A hinged control panel opens outward and is stopped by a slotted stay. The stay's end runs against an M8 screw that stands out of a fixed side plate. Design the reinforcement for this screw; we need 24 a year.

- The side plate is polypropylene, 10 thick.
- The stay lies on the plate's inner side, 2 to 22 from its face. The screw's tip must reach 20 past that face.
- On the outer side there are 80 mm of free space, and the screw goes in from there.
- Someone leaning on the open panel's edge with 100 N, 300 from the hinge, loads the screw 60 from the hinge: 500 N across it, acting 11 from the plate's inner face.

The plate's inner side is dry. Its outer side opens into the tank room, where there are fumes of hydrofluoric acid. Polypropylene may be loaded to about 25 MPa in bearing.

In the 10 mm plate alone the screw would tilt: 500 / (8 × 10) + 6 × 500 × 16 / (8 × 10²) = 66 MPa at the thread's edge, far too much. What the screw needs is length.

A boss 20 long makes it 30: 500 / (8 × 30) + 6 × 500 × 26 / (8 × 30²) = 13 MPa. The length also suits a standard screw: 20 + 10 + 20 is an M8 × 50. Its head stands in the fumes, so order it in PTFE-coated 316 stainless steel.

The boss is polypropylene so that it can be welded to the plate; this also withstands the fumes. At 30 in diameter it leaves 11 mm of wall round the thread and a 94 mm seam.

It is simply sawn from rod. The M8 thread is cut after welding, through boss and plate in one pass; two threads cut apart would not line up, and the screw would jam.

The model, in OpenSCAD:

```openscad
// Stay boss.

$fn = 96;

stay_boss = [30, 20];

outer = stay_boss[0];
inner = 8;
length = stay_boss[1];
eps = 0.01;

difference() {
    cylinder(d = outer, h = length);
    translate([0, 0, -eps])
        cylinder(d = inner, h = length + 2 * eps);
}
```
